- Lines the hollow roll axis of a welding robot's forearm, so that the torch cable does not touch the parts spinning round it.
- Positions are along the axis, forward from the inside of the rear lid. The lid has a 28 mm hole on the axis.
- Inside it: a cable 18 mm thick, and the tail of its coupling, 24 mm across, from the lid to 34 mm. Both are drawn out to the rear when worn.
- Around it: a pulley with a 35 mm bore from 7 to 21 mm and a reducer's 36 mm bore from 21 to 83 mm, both at up to 2,450 rpm.
- It turns with the forearm's shaft, whose bore is 32.3 mm from 86 to 150 mm. A rubber seal with a 31.4 mm hole grips it from 200 to 208 mm.
- The cable carries 350 A of welding current.
- Yearly need: 300.

A plain tube does the whole job. With 32 mm outside it slides into the shaft's bore with 0.15 mm all round, and the spinning pulley stays 1.5 mm away. The rubber seal is stretched over it by 0.6 mm and grips it. The 28 mm bore leaves 2 mm round the coupling's tail, and 5 mm round the cable.

It is 210 mm long, from 2 mm in front of the lid to 4 mm beyond the seal. The lid keeps it from creeping backward, so it needs no flange or screw.

Acetal insulates, which matters next to a welding cable, and is slippery enough for the cable to twist and be drawn through. It is sold as tube, but with thicker walls and oversize for machining, and a sleeve over 32.3 mm would not enter the shaft. So the part is turned and bored from such tube, its outside to 32 mm with 0.1 mm allowed below and nothing above, and the edges that would cut the cable's sheath are broken.

The model, in build123d:

```python
"""J4 sleeve. Its rear end is at z = 0, 2 mm in front of the lid's inside, and z points forward."""

from build123d import *

APART = Mode.PRIVATE
BASE = Location()


def chamfered(profile):
    """(radius, z) corners of a turned profile given as (diameter, z) or (diameter, z, chamfer)."""
    corners, out = [Vector(p[0] / 2, p[1]) for p in profile], []
    for k, (p, here) in enumerate(zip(profile, corners)):
        sides = (corners[k - 1], corners[(k + 1) % len(corners)])
        out += [here + (q - here).normalized() * p[2] for q in sides] if len(p) > 2 else [here]
    return [(round(v.X, 4), round(v.Y, 4)) for v in out]


def turned(profile, place=BASE):
    """A profile revolved about the z of place."""
    half = Face(Wire.make_polygon([(r, 0, z) for r, z in chamfered(profile)]))
    return place * revolve(half, Axis.Z, mode=APART).solid()


def tube(inside, outside, z0, z1):
    return [(inside, z0), (outside, z0), (outside, z1), (inside, z1)]


BARREL_BACK = -41
J4_SLEEVE, J4_SLEEVE_ENDS = (28, 32), (BARREL_BACK - 2, -253)
profile = tube(*J4_SLEEVE, 0, J4_SLEEVE_ENDS[0] - J4_SLEEVE_ENDS[1])

with BuildPart() as part:
    add(turned(profile))

result = part.part
```
